Lid for the open top end of a plastering robot's inner mast stage. It keeps falling mortar off the rails inside.

- Datum: stage's end face z = 0, front edge y = 0, middle x = 0.
- Stage: sides at x = ±74, 149 deep, open at the front; rear flanges reach x = ±86.
- Threads in the end face: two M5, at x = ±66, y = 141.
- A carriage plate, x = ±69 and y = −3 to 13, rises to z = −23.
- The carriage's conduit, 26 mm thick with its middle at x = −102 to −104, loops up past the left side from y = 5 to 155. With the carriage at the top, the loop reaches z = 5.
- This is the robot's highest rigid point at work: every millimetre above z = 0 is lost under the ceiling.
- Load: knocks only.
- 200 a year.

Height is what counts here, so the cap is a single 2 mm sheet lying on the end face. Low button-head screws go through two 5.5 mm holes, and nothing else stands above it.

The top is 160 mm wide and 149 deep. Each side folds down 4 mm clear of the stage's side, so mortar that runs off drips outside the stage. The sides are 26 mm deep at the back; over the front 40 mm their lower edge rises until 10 mm is left at the nose. The front stays open, and the carriage plate stops 23 mm below the cap's underside.

The carriage's conduit sets the width: it comes in to about x = −89.5 when the carriage is at the top. Sides that passed outside the rear flanges would stand at x = ±90, and the left one would rub on it. At x = ±80 they leave the conduit 9 mm of room, but would meet the rear flanges, so they end at y = 141, 4 mm ahead of them. Behind that the top is cut back to x = ±74, flush with the stage's sides. The nose keeps 10 mm because the 12 mm vee that suits this sheet and radius needs about 8.5 mm; a side of 6 mm would slip into the die.

5052 folds cleanly at an inside radius of 2 mm and adds little weight at the top of the mast. It is lasered, folded, tumbled to take the sharp edges off, and powder coated.

The part in build123d (millimetres):

```python
"""Stage cap, drawn where it sits on the robot: the stage's end face is at z = 1598 and its front edge at y = 79."""

import math
from collections import defaultdict
from build123d import *

UP = (0, 0, 1)
DOWN = (0, 0, -1)
SIDES = (-1, 1)
CUT = Mode.SUBTRACT
CLEAR = {3: 3.4, 4: 4.5, 5: 5.5, 6: 6.6, 8: 9, 10: 11}  # ISO 273 medium
COL_X, COL_T, COL_FLANGE, COL_Y, COL_Z = 74, 4, 86, (79, 228), (112, 1598)
COL_CAP_T = 2
COL_CAP_H = 26
COL_CAP_NOSE = 40
COL_CAP_TIP = 10  # the sides' depth at the nose: a 12 mm vee needs 8.5 to fold them


def at(point, way=UP, x=None):
    """A place whose z points along way."""
    return Plane(Vector(point), x_dir=x, z_dir=way).location


def outline(points, plane=Plane.XY):
    """A face through (u, v) or (u, v, corner radius)."""
    face = Face(Wire.make_polygon([(p[0], p[1], 0) for p in points]))
    for u, v, r in (p for p in points if len(p) > 2):
        face = face.fillet_2d(r, [min(face.vertices(), key=lambda c: math.dist((c.X, c.Y), (u, v)))])
    return face.moved(plane.location)


def rectangle(u, v, r=0):
    return [(a, b, r) if r else (a, b) for a, b in ((u[0], v[0]), (u[1], v[0]), (u[1], v[1]), (u[0], v[1]))]


def rounds(points, way, d, length, mode=Mode.ADD):
    with Locations(*[at(p, way) for p in points]):
        Cylinder(d / 2, length, align=(Align.CENTER, Align.CENTER, Align.MIN), mode=mode)


def holes(points, way, d, depth):
    rounds(points, way, d, depth, CUT)


def on_z(points, z):
    return [(x, y, z) for x, y in points]


def sheet(t, into, faces, folds, relief=0):
    """Sheet metal from the sharp-cornered faces of one of its sides. into: where the metal lies behind the first face.
    folds: (face, next face, inside radius). Points are (x, y, z) or (x, y, z, corner radius). relief: how far the first face's bends stop short of its corners, on a box."""
    corners = [[Vector(p[:3]) for p in face] for face in faces]
    normal = {0: Vector(into).normalized()}
    trims, bends = defaultdict(list), []

    def reach(k, root, axis, inward, back):
        """Where face k begins and ends along the fold, at the bend's tangent line."""
        flat = [((p - root).dot(axis), (p - root).dot(inward) - back) for p in corners[k]]
        cuts = sorted(a[0] + (b[0] - a[0]) * a[1] / (a[1] - b[1]) for a, b in zip(flat, flat[1:] + flat[:1]) if (a[1] > 0) != (b[1] > 0))
        return list(zip(cuts[::2], cuts[1::2]))

    for i, j, r in folds:
        start, end = [p for p in corners[j] if abs((p - corners[i][0]).dot(normal[i])) < 1e-4][:2]
        axis = (end - start).normalized()
        middle = [sum(corners[k], Vector()) / len(corners[k]) - start for k in (i, j)]
        di, dj = [(m - axis * m.dot(axis)).normalized() for m in middle]
        turn = Axis(start, (-di).cross(dj))
        angle = (-di).get_angle(dj)
        normal[j] = normal[i].rotate(Axis((0, 0, 0), turn.direction), angle)
        inside = normal[i].dot(dj) > 0
        skin = r + t if inside else r
        back = skin * math.tan(math.radians(angle / 2))
        (c, d), = [s for s in reach(j, start, axis, dj, back) if s[0] < (end - start).length / 2 < s[1]]
        (a, b), = [s for s in reach(i, start, axis, di, back) if s[0] < (c + d) / 2 < s[1]]
        low, high = max(a + relief * (i == 0), c), min(b - relief * (i == 0), d)
        for k, inward, first, last in ((i, di, a, b), (j, dj, c, d)):
            u = (low - t if low - first > 25 else first - 3 * back, high + t if last - high > 25 else last + 3 * back)
            trims[k].append(Solid.extrude(Face(Wire.make_polygon([start + axis * p + inward * q - normal[k] for p, q in rectangle(u, (0, back))])), normal[k] * (t + 2)))
        centre = Axis(start + di * back + normal[i] * (skin if inside else -skin), turn.direction)

        def section(u, depth):
            return Wire.make_polygon([start + di * back + axis * p + normal[i] * q for p, q in rectangle(u, depth)])

        slanted = [(p, q) if r > 4 * t and abs(p - q) < 25 else (limit, limit) for p, q, limit in ((a, c, low), (b, d, high))]
        bend = Solid.revolve(Face(section((min(slanted[0]), max(slanted[1])), (0, t))), angle, centre)
        for (p, q), out in zip(slanted, (-30, 30)):
            if abs(p - q) > 0.01:  # a wide bend's end follows the two faces
                steps = [k / 6 for k in range(-1, 8)]
                bend = bend.cut(Solid.make_loft([section((p + (q - p) * f, p + out), (-1, t + 1)).rotate(centre, angle * f) for f in steps]))
        bends.append(bend)
    panels = []
    for k, face in enumerate(faces):
        plane = Plane(corners[k][0], z_dir=normal[k])
        flat = [(*tuple(plane.to_local_coords(c))[:2], *p[3:]) for c, p in zip(corners[k], face)]
        panel = Solid.extrude(outline(flat, plane), normal[k] * t)
        panels.append(panel.cut(*trims[k]) if trims[k] else panel)
    add(panels[0].fuse(*panels[1:], *bends, tol=1e-4).clean())


def face_x(x, points):
    return [(x, p[0], p[1], *p[2:]) for p in points]


def face_z(z, points):
    return [(p[0], p[1], z, *p[2:]) for p in points]


COL_WEB, COL_BACK = COL_X - COL_T, COL_Y[1] - COL_T
COL_CAP_SCREWS = [(s * (COL_WEB - 4), COL_BACK - 4) for s in SIDES]

top, x, end = COL_Z[1] + COL_CAP_T, COL_X + COL_CAP_T + 4, COL_BACK - 4  # the sides keep clear of the conduit, and end ahead of the rear flanges
lid = [(-x, COL_Y[0]), (x, COL_Y[0]), (x, end), (COL_X, end), (COL_X, COL_Y[1]), (-COL_X, COL_Y[1]), (-COL_X, end), (-x, end)]
flange = [(COL_Y[0], top), (end, top), (end, top - COL_CAP_H), (COL_Y[0] + COL_CAP_NOSE, top - COL_CAP_H), (COL_Y[0], top - COL_CAP_TIP)]
with BuildPart() as cap:
    sheet(COL_CAP_T, DOWN, [face_z(top, lid), *[face_x(s * x, flange) for s in SIDES]], [(0, k, COL_CAP_T) for k in (1, 2)])
    holes(on_z(COL_CAP_SCREWS, top), DOWN, CLEAR[5], COL_CAP_T)

result = cap.part
```
